Each arm of a spraying drone is a 34.925 mm tube, gripped near the frame's edge between two plates. Design the upper half of that grip. Datum: the tube's axis at the grip's middle, y across, z up.

- The top plate, 1.9 mm thick, lies on z = 23. M4 x 10 screws come down through it at y = ±27, and a 4 x 10 mm dowel at y = 16.
- The lower half mirrors the grip below. Its M4 bolts come up at y = ±27, and their tips reach z = 10.1.
- The arm must be held before the top plate goes on, and the tube must be squeezed.
- The tube pushes up with 1.36 kN. The dowel carries 1.1 kN along the tube. Don't drill the tube here.
- Side panels begin at y = ±36.5, and the plates end 6 mm outboard.
- Spray mist outdoors.
- 800 a year.

The cap must hold the arm from below first and take the top plate later, so it is threaded from both faces. At y = ±27 an M4 thread runs 11.5 mm up from the split and another 9.5 mm down from the back. The bolt engages 9.9 mm and the plate's screw 8.1 mm, without meeting. Two bolts share the 1.36 kN, or 0.68 kN each.

Only 5.5 mm of metal lies over the tube's crown, too little for the dowel. Its seat is therefore beside the crown at y = 16, 9 mm deep and 3.98 mm wide for a press fit, and the tube stays undrilled.

The half stops 0.2 mm above the axis. With its partner that leaves a 0.4 mm gap, so the bolts squeeze the tube and not each other's faces.

It is milled from 6061-T6, 72 mm wide and 10 mm thick, which fits between the panels and inside the plate's edge.

The part in build123d (millimetres):

```python
"""Root cap."""

import math
from build123d import *

CLEAR = {3: 3.4, 4: 4.5}  # clearance holes
CORE = {3: 2.5, 4: 3.3}  # tap drills
DRILL_POINT = 140
DOWEL_D = 4
DOWEL_SEAT = DOWEL_D - 0.02
DOWEL_CORE = DOWEL_D - 0.2
DOWEL_DEPTH = 9
GAP = 46  # between the plates
ROOT_CLAMP_W = 72
ROOT_CLAMP_T = 10
ROOT_BOLT_Y = 27
CLAMP_CHAMFER = 0.5
CLAMP_SPLIT = 0.4  # left between two halves, so that the bolts squeeze the tube
CAP_THREADS = (11.5, 9.5)  # depths of the cap's threads: from its split, from its back
ROOT_DOWEL_Y = 16  # beside the tube, which is not drilled where it bends most
TUBE_D = 34.925
UP = (Align.CENTER, Align.CENTER, Align.MIN)
DOWN = (Align.CENTER, Align.CENTER, Align.MAX)


def tan(degrees):
    return math.tan(math.radians(degrees))


def turned(profile):
    """A solid of revolution about z through the (radius, height) points."""
    with BuildPart() as solid:
        with BuildSketch(Plane.XZ):
            Polygon(*profile, align=None)
        revolve(axis=Axis.Z)
    return solid.part


def tapped(d, core, thread, depth):
    """A blind tapped hole from z = 0 down."""
    return turned([(0, 0), (0, -depth - core / 2 / tan(DRILL_POINT / 2)), (core / 2, -depth), (core / 2, -thread), (d / 2, -thread), (d / 2, 0)])


def half_clamp(width, height, thick, tube, bolt_y, hole, bolt_xs=(0,)):
    """The upper half of a clamp round a tube that lies along x."""
    with BuildPart() as clamp:
        with BuildSketch(Plane.YZ) as side:
            with Locations((0, CLAMP_SPLIT / 2)):
                Rectangle(width, (height - CLAMP_SPLIT) / 2, align=(Align.CENTER, Align.MIN))
            chamfer(side.vertices().group_by(Axis.Y)[-1], CLAMP_CHAMFER)
            Circle(tube / 2, mode=Mode.SUBTRACT)
        extrude(amount=thick / 2, both=True)
        with Locations(*[(x, y) for x in bolt_xs for y in (-bolt_y, bolt_y)]):
            Cylinder(hole / 2, height, mode=Mode.SUBTRACT)
    return clamp.part


width = ROOT_CLAMP_W
thick = ROOT_CLAMP_T
bolt_y = ROOT_BOLT_Y
size = 4
dowel_y = ROOT_DOWEL_Y
cap = True

with BuildPart() as clamp:
    add(half_clamp(width, GAP, thick, TUBE_D, bolt_y, CORE[size] if cap else CLEAR[size]))
    with Locations((0, dowel_y, GAP / 2)):
        add(tapped(DOWEL_SEAT, DOWEL_CORE, DOWEL_DEPTH, DOWEL_DEPTH + 1), mode=Mode.SUBTRACT)
    for z, depth, align in zip((CLAMP_SPLIT / 2, GAP / 2), CAP_THREADS, (UP, DOWN)) if cap else ():
        with Locations((0, -bolt_y, z), (0, bolt_y, z)):
            Cylinder(size / 2, depth, align=align, mode=Mode.SUBTRACT)

result = clamp.part
```
